A robot's wrist housing is split along the arm's plane, and this rear half covers the belt drive. Depths run rearward from the parting plane at the pitch axis. The hand's journal turns there in a 15 × 21 × 4 mm bearing that ends at 24 mm; the hand's ear passes at 26 mm. A cross shaft 80 mm back has a 6 × 13 × 5 mm bearing that ends at 26 mm and must be free to shift.

Between them runs a 6 mm belt, pulling about 29 N at the peak, on pulleys 22 mm across that end at 19.5 mm. A 13 mm idler with an M3 thread, 48 mm back, seats at 20.5 mm and must move from 6 to 15 mm below the pulleys' centreline. The forearm's axis runs 9 mm below the pitch axis. It brings a 22 mm rod and two 16 mm tongues of a 68 mm tube, 52 mm inside, their inner faces cut flat 52.6 mm apart, with M4 bolts 30 mm off its axis, level with the cross shaft. Two M3 screws come from this side into the front half. The hand's 54 mm reducer, held in the front half, reaches 3 mm into this one. Yearly need: 200.

The half is a hollow, curved body with a belt trough and walls mostly 7 to 13 mm thick, so it is investment cast in A356, and seats and parting face are then machined.

The trough is 27 mm wide, which leaves 2.5 mm beside the pulleys. Both bearing seats open to the parting face and can be bored in one holding, which keeps the hand's journal and the cross shaft parallel.

- The hand's bearing is bonded into a 21.02 mm seat, with a 1 mm lip behind it. That is all that fits before the hand's ear.
- The cross shaft's bearing has a 13.02 mm seat and 0.3 mm to spare at its end, so it can shift.
- The idler hangs on a 3 mm web with a slot for its M3 screw, 9 mm of travel long. The head is reached from outside, so the belt is tensioned with the housing shut.

The M4 threads are cut here, right through the 8 mm of metal behind the tongues. The 25 mm bolts take 5 mm of them and draw the halves together on the forearm's tongues. A 7 mm hole lets a cable out.

The model, in CadQuery:

```python
"""Wrist rear.

The origin lies in the parting plane on the forearm's axis, 80 mm ahead of the cross shaft. x points to the hand,
y down and z to the front half, so depths are negative z. The pitch axis, J5, is at x = -0.5, y = -9.1.
"""

import math
import cadquery as cq

TIGHT = 0.03            # on the shaft at a press fit
SLIDING = 0.02          # on the bore, or off the shaft, at the one ring of a floating bearing that must shift
RETAINED = 0.02         # off the shaft, or on the bore, at a miniature bearing, for retaining compound
FLOAT = 0.3             # free at the shoulder of a bearing that does not locate its shaft
BOND = 0.1              # off the shaft at a bonded seat
CLEARANCE = 3.4         # for M3
COUNTERBORE = 6.2
FOREARM_ANGLE = 190.1
WRIST_LINK, WRIST_LINK_ANGLE = 80, 183.6    # from the cross shaft to J5, which lies 9 above the roll axis
CHANNEL_D, CHANNEL_BORE, TONGUE, TONGUE_HALF = 68, 52, 21, 8
ROD_D, ROD_END = 22, -89
HEAD, CENTRE, HALF = 37, (-5, -3), 25
CROSS = -WRIST_LINK
LUG = (-68, 43, 14)
BOLTS = 30
NOSE, NOSE_LONG = 28, 8
BEARING = -24
ROOM = (-91, -38, 23, 14)
TROUGH = (27, 20.5)
EXIT = 7
ROWS = ((-95, 66, 66, 32, 0), (-85, 66, 66, 32, 0), (-74, 66, 65, 31, 0), (-58, 63, 56, 24, -2.5), (-42, 64, 48, 14, -4.5), (-20, 69, 47, 8, -9))  # along, high, wide, corner, middle
IDLER_D, IDLER_X, IDLER_SLOT, IDLER_SEAT, IDLER_FACE = 13, -48, (6, 15), -20.5, -23.5  # set from outside, it tensions the belt
REDUCER_D, REDUCER_LONG, REDUCER_OUT_LONG = 54, 22, 6
B6702 = (15, 21, 4)
B686 = (6, 13, 5)
CROSS_SHAFT_END = -HALF - 1

TILT = math.radians(WRIST_LINK_ANGLE - FOREARM_ANGLE)
PITCH_AXIS = cq.Plane(      # J5 in the wrist's housing
    origin=(CROSS + WRIST_LINK * math.cos(TILT), WRIST_LINK * math.sin(TILT), 0),
    xDir=(math.cos(TILT), math.sin(TILT), 0),
    normal=(0, 0, 1),
)


def pitch(z=0):
    """A workplane on the pitch axis, at a height z."""
    return cq.Workplane(PITCH_AXIS).workplane(offset=z)


def section(x, high, wide, corner, middle):
    """A rounded rectangle across the housing."""
    u, v, r = high / 2, wide / 2, corner
    k = r * (1 - math.sqrt(0.5))
    return (
        cq.Workplane("YZ", origin=(x, middle, 0))
        .moveTo(-u, -v + r)
        .threePointArc((-u + k, -v + k), (-u + r, -v))
        .lineTo(u - r, -v)
        .threePointArc((u - k, -v + k), (u, -v + r))
        .lineTo(u, v - r)
        .threePointArc((u - k, v - k), (u - r, v))
        .lineTo(-u + r, v)
        .threePointArc((-u + k, v - k), (-u, v - r))
        .close()
        .val()
    )


start = ROWS[0][0]

# The outside, cut at the parting plane
head = pitch(-HALF).center(*CENTRE).circle(HEAD).extrude(2 * HALF).edges("%CIRCLE").fillet(4)
neck = cq.Workplane(obj=cq.Solid.makeLoft([section(*row) for row in ROWS]))
lugs = (
    cq.Workplane("XY", origin=((start + LUG[0]) / 2, 0, 0))
    .box(LUG[0] - start, 2 * LUG[1], 2 * (LUG[2] + 2))
    .edges("|Z").fillet(2)
)
nose = cq.Workplane("YZ", origin=(start - NOSE_LONG, 0, 0)).circle(NOSE / 2).extrude(NOSE_LONG)
front = cq.Workplane("XY").box(400, 400, 100, centered=(True, True, False))
half = head.union(neck).union(lugs).union(nose).cut(front)

# The room inside
room = (
    cq.Workplane("XY", origin=((ROOM[0] + ROOM[1]) / 2, 0, 0))
    .rect(ROOM[1] - ROOM[0], 2 * ROOM[2]).extrude(-ROOM[3])
    .edges("|Z").fillet(4)
)
trough_start, trough_end = CROSS - TROUGH[0] / 2 + 1, TROUGH[0] / 2
trough = (
    pitch().center((trough_start + trough_end) / 2, 0)
    .rect(trough_end - trough_start, TROUGH[0]).extrude(-TROUGH[1] + 0.5)
    .edges("|Z").fillet(TROUGH[0] / 2 - 1)
)
half = half.cut(room).cut(pitch().circle(REDUCER_D / 2 - 2).extrude(-ROOM[3])).cut(trough)

# runs into the room in this half; the floor that stops the rod, and sets the mitre gears' cone distance, is in the front half
half = half.cut(
    cq.Workplane("YZ", origin=(start - NOSE_LONG, 0, 0))
    .circle((ROD_D + BOND) / 2).extrude(ROD_END - start + NOSE_LONG)
)

# the bolts pinch the channel's tongues in these seats
seat_low, seat_high = CHANNEL_BORE / 2, CHANNEL_D / 2 + 0.3
for way in (-1, 1):
    half = half.cut(
        cq.Workplane("XY", origin=(start + (TONGUE + 3 - 10) / 2, way * (seat_low + seat_high) / 2, 0))
        .box(TONGUE + 3 + 10, seat_high - seat_low, 2 * (TONGUE_HALF - TIGHT))
        .edges("|Z").fillet(3.2)
    )

# Reducer and bearing on the pitch axis
half = (
    half
    .cut(pitch().circle(REDUCER_D / 2).extrude(HALF - REDUCER_LONG - REDUCER_OUT_LONG - 0.3))
    .cut(pitch().circle((B6702[1] + RETAINED) / 2).extrude(BEARING))
    .cut(pitch().circle((B6702[1] - 3) / 2).extrude(-HALF))
)

# Bearing of the cross shaft
cross = cq.Workplane("XY", origin=(CROSS, 0, 0))
half = (
    half
    .cut(cross.circle((B686[1] + SLIDING) / 2).extrude(CROSS_SHAFT_END - FLOAT))
    .cut(cross.circle((B686[1] - 3) / 2).extrude(CROSS_SHAFT_END - 1))
)

# Idler slot
for wide, low, high in ((IDLER_D + 1.4, IDLER_SEAT, 0), (CLEARANCE, IDLER_FACE, IDLER_SEAT), (COUNTERBORE + 0.2, -HEAD, IDLER_FACE)):
    half = half.cut(
        pitch(low).center(IDLER_X, sum(IDLER_SLOT) / 2)
        .slot2D(IDLER_SLOT[1] - IDLER_SLOT[0] + wide, wide, 90)
        .extrude(high - low)
    )

# Clearance holes for the screws, with counterbores from the outside
screws = [(-30, -21), (-30, 21)]
half = (
    half
    .cut(pitch().pushPoints(screws).circle(CLEARANCE / 2).extrude(-15))
    .cut(pitch(-15).pushPoints(screws).circle(COUNTERBORE / 2).extrude(-HALF))
)

# Tapped holes for the M4 bolts, through the lugs
half = half.cut(
    cq.Workplane("XY", origin=(0, 0, -TONGUE_HALF + TIGHT))
    .pushPoints([(CROSS, -BOLTS), (CROSS, BOLTS)])
    .circle(4 / 2).extrude(-12 - TIGHT)
)

# Cable exit
half = half.cut(cq.Workplane("XY", origin=(-64, 18.5, -ROOM[3] + 1)).circle(EXIT / 2).extrude(-HALF - 1))

result = half
```
